Cover for the encoder on the back of an IP65 servo motor; 20,000 a year. Distances run outward from the motor's back face, and the cover may end at 17.5 mm.

The face's outline wraps an 80 mm circle and four R3.75 circles centred on it, 25° off the horizontal. At the centre of each of the four, a tie screw's recess, 9.8 mm wide, opens in the face and through its edge, and the seal must pass round it on the inside. A flat gasket, 1.5 mm thick, must be squeezed to 1.2. Four M3 threads on a 70 mm circle at 45° are 6 mm deep. Inside, a 53 mm board lies from 9.7 to 11.3, and a plug socket on it reaches 14.7 within radius 27.

A 6.3 mm lead leaves at the left through a face tilted 26° toward the motor's front, centred 44 mm from the axis, at 6.6. Into it go a crimped ring, 7.6 x 2.5, then a grommet, 9 x 3.5, to be squeezed to 3. A plate 24 mm wide and 3 thick closes it with two 2.2 x 8 tapping screws, 8.7 mm either side.

The cover must seal, insulate and hold a lead, so it is moulded in flame-retardant PBT with 30 % glass, with a 2.2 mm floor, 2.5 mm side walls and 1° draft.

Only the middle needs full depth. A pad within radius 28 is raised by 1 mm, which puts the inner floor at 15.3 mm, 0.6 mm clear of the socket. Without the pad the floor would be at 14.3 and the socket would hit it.

A 5.6 mm stop at each screw stands 1.2 mm out of the rim and sets the gasket's squeeze. The heads sink into pockets, and M3 x 18 screws enter the bracket by 4.3 mm.

The lead's bores lie at an angle to the mould's opening. They are drilled afterwards, which saves a slanted slide: 9 mm for the grommet, 7.7 for the ring, 6.3 for the jacket, and two 1.8 mm pilots. The thick block around them is cored out from the back to limit sink marks.

The model, in CadQuery:

```python
"""Encoder cover. z runs from its outermost face toward the motor, whose back face is at z = 17.5."""

import math
import cadquery as cq

COVER_TOP = 16.3
REAR_BACK = 17.5
BODY_R = 40
TIE_ANGLE = 25
TIE_ANGLES = (TIE_ANGLE, 180 - TIE_ANGLE, 180 + TIE_ANGLE, -TIE_ANGLE)
LOBE_R = BODY_R * (1 - math.cos(math.radians(TIE_ANGLE)))
TIE_RELIEF_R = 4.8
DRAFT, CORE_DRAFT = 1, 2
M3_CLEAR = 3.4
TAPPING_L = 8
TAPPING_PILOT = 1.8
COVER_BACK, COVER_EDGE_R, COVER_INSET = 1, 2.5, 0.1
COVER_PAD_R = 28  # the middle of the back is raised
COVER_WALL, COVER_ROOM_R = 2.2, 37.4
COVER_CIRCLE, COVER_ANGLES = 70, (45, 135, 225, 315)
COVER_POCKET_R, COVER_SEAT = 3.1, 3.8
COVER_STOP_D = 5.6  # bears on the bracket and sets the gasket's squeeze
OUTLET_W, OUTLET_SCREW_Y = 24, 8.7
SLANT, SLANT_X, SLANT_Z = 26, -44, 10.9
PLATE_T = 3
PLATE_FOOT = (-6.4, 6.6)
OUTLET_ROOM_X, OUTLET_CORING = 38, ((-7.5, 5.6, 6.6), (0, 6.4, 3.6), (7.5, 5.6, 6.6))
BUSH_D = 9
BUSH_SEAT_L = 3
CABLE_D = 6.3
CLAMP_RING_L = 2.5
CLAMP_SEAT_D = 7.7


def polar(r, angle, about=(0, 0)):
    return (about[0] + r * math.cos(math.radians(angle)), about[1] + r * math.sin(math.radians(angle)))


def lean(height, angle):
    return height * math.tan(math.radians(angle))


def ring_of(r, angles):
    return [polar(r, a) for a in angles]


TIES = ring_of(BODY_R, TIE_ANGLES)
COVER_SCREWS = ring_of(COVER_CIRCLE / 2, COVER_ANGLES)
OUTLET_SCREWS = [(0, -OUTLET_SCREW_Y), (0, OUTLET_SCREW_Y)]
SLANT_PLANE = cq.Plane(
    origin=(SLANT_X, 0, SLANT_Z),
    xDir=(math.sin(math.radians(SLANT)), 0, math.cos(math.radians(SLANT))),
    normal=(-math.cos(math.radians(SLANT)), 0, math.sin(math.radians(SLANT))),
)


def body_section(z, inset=0.0):
    """The body's outline at height z. The lead side and the side opposite are flat."""
    big, small = BODY_R - inset, LOBE_R - inset
    flank = 2 * TIE_ANGLE
    section = cq.Workplane("XY", origin=(0, 0, z)).moveTo(*polar(small, 0, TIES[0]))
    for i, side in ((0, 0), (2, 180)):
        lobe, back_lobe = TIES[i], TIES[i + 1]
        far = side + 180
        section = (
            section.threePointArc(polar(small, side + flank / 2, lobe), polar(small, side + flank, lobe))
            .lineTo(*polar(big, side + flank))
            .threePointArc(polar(big, side + 90), polar(big, far - flank))
            .lineTo(*polar(small, far - flank, back_lobe))
            .threePointArc(polar(small, far - flank / 2, back_lobe), polar(small, far, back_lobe))
        )
        if i == 0:
            section = section.lineTo(*polar(small, far, TIES[2]))
    return section.close()


def pegs(places, z0, r0, z1, r1):
    """Upright cones at the places, r0 at height z0 and r1 at z1."""
    one = cq.Solid.makeCone(r0, r1, z1 - z0, cq.Vector(0, 0, z0))
    return cq.Workplane("XY").pushPoints(places).eachpoint(lambda loc: one.moved(loc))


def rounded_block(length, width, r, origin, height, taper):
    """A drafted block from a rounded rectangle centred on the origin."""
    outline = cq.Sketch().rect(length, width).vertices().fillet(r)
    return cq.Workplane("XY", origin=origin).placeSketch(outline).extrude(height, taper=taper)


def screw_pocket(r, angle):
    """A round pocket that is open toward the angle."""
    return (
        cq.Workplane("XY", origin=(COVER_CIRCLE / 2, 0, 0))
        .moveTo(0, r)
        .threePointArc((-r, 0), (0, -r))
        .lineTo(3 * r, -r)
        .lineTo(3 * r, r)
        .close()
        .extrude(COVER_SEAT, taper=1.5)
        .rotate((0, 0, 0), (0, 0, 1), angle)
    )


def cover_moulding():
    floor = COVER_BACK + COVER_WALL
    room_r = COVER_ROOM_R - lean(COVER_TOP - floor, DRAFT)
    foot = SLANT_PLANE.toWorldCoords((PLATE_FOOT[0], 0, 0))
    part = (
        body_section(COVER_TOP, COVER_INSET)
        .extrude(COVER_BACK - COVER_TOP, taper=DRAFT)
        .faces("<Z")
        .edges()
        .fillet(COVER_EDGE_R)
        .union(pegs([(0, 0)], 0, COVER_PAD_R, COVER_BACK, COVER_PAD_R + 2))
    )

    # The slanted seat of the encoder outlet
    side = (
        cq.Workplane("XZ")
        .polyline([
            (SLANT_X + lean(COVER_TOP - SLANT_Z, SLANT), COVER_TOP),
            (foot.x, foot.z),
            (foot.x + lean(foot.z - COVER_BACK, 28), COVER_BACK),
            (SLANT_X + 14, COVER_BACK),
            (SLANT_X + 14, COVER_TOP),
        ])
        .close()
        .extrude(OUTLET_W, both=True)
    )
    seat = (
        cq.Workplane("XY", origin=(SLANT_X + 2, 0, COVER_TOP))
        .rect(12, OUTLET_W)
        .extrude(COVER_BACK - COVER_TOP, taper=DRAFT)
        .intersect(side)
    )
    part = part.union(seat)

    # The room, less the walls round the screws
    room = (
        cq.Workplane("XZ")
        .polyline([
            (0, COVER_WALL),
            (COVER_PAD_R - 1, COVER_WALL),
            (COVER_PAD_R + 1, floor),
            (room_r, floor),
            (COVER_ROOM_R, COVER_TOP),
            (0, COVER_TOP),
        ])
        .close()
        .revolve(360, (0, 0, 0), (0, 1, 0))
        .edges("%CIRCLE")
        .edges(cq.selectors.RadiusNthSelector(-2))
        .fillet(1)
        .union(rounded_block(OUTLET_ROOM_X, OUTLET_W, 1.2, (-OUTLET_ROOM_X / 2, 0, COVER_TOP), floor - COVER_TOP, DRAFT))
        .cut(pegs(TIES, 0, TIE_RELIEF_R + 1.9, COVER_TOP, TIE_RELIEF_R + 1.6))
        .cut(pegs(COVER_SCREWS, 0, COVER_POCKET_R + 1.9, COVER_SEAT + COVER_WALL, COVER_POCKET_R + 1.7))
        .cut(pegs(COVER_SCREWS, 0, 3.8, COVER_TOP, 3.5))
    )
    part = part.cut(room)

    reliefs = (
        body_section(COVER_TOP, COVER_WALL)
        .extrude(-COVER_TOP, taper=DRAFT)
        .intersect(pegs(TIES, floor, TIE_RELIEF_R - 0.3, COVER_TOP, TIE_RELIEF_R))
    )
    part = part.cut(reliefs)

    # The outlet's seat is cored out from the back
    for y, wide, deep in OUTLET_CORING:
        part = part.cut(rounded_block(3.6, wide, 1.2, (SLANT_X + 2.4, y, 0), deep, CORE_DRAFT))

    part = part.union(pegs(COVER_SCREWS, COVER_TOP, COVER_STOP_D / 2, REAR_BACK, COVER_STOP_D / 2 - 0.05))
    for angle in COVER_ANGLES:
        part = part.cut(screw_pocket(COVER_POCKET_R + 0.1, angle))
    return part.cut(pegs(COVER_SCREWS, COVER_SEAT, M3_CLEAR / 2 - 0.05, REAR_BACK, M3_CLEAR / 2 + 0.1))


OUTLET_BORES = [(BUSH_D, BUSH_SEAT_L), (CLAMP_SEAT_D, BUSH_SEAT_L + CLAMP_RING_L), (CABLE_D, 9.5)]
OUTLET_PILOT = (TAPPING_PILOT, TAPPING_L - PLATE_T + 0.5)

part = cover_moulding()
for places, bores in (([(0, 0)], OUTLET_BORES), (OUTLET_SCREWS, [OUTLET_PILOT])):
    for d, depth in bores:
        part = part.cut(cq.Workplane(SLANT_PLANE).pushPoints(places).circle(d / 2).extrude(-depth))

result = part
```
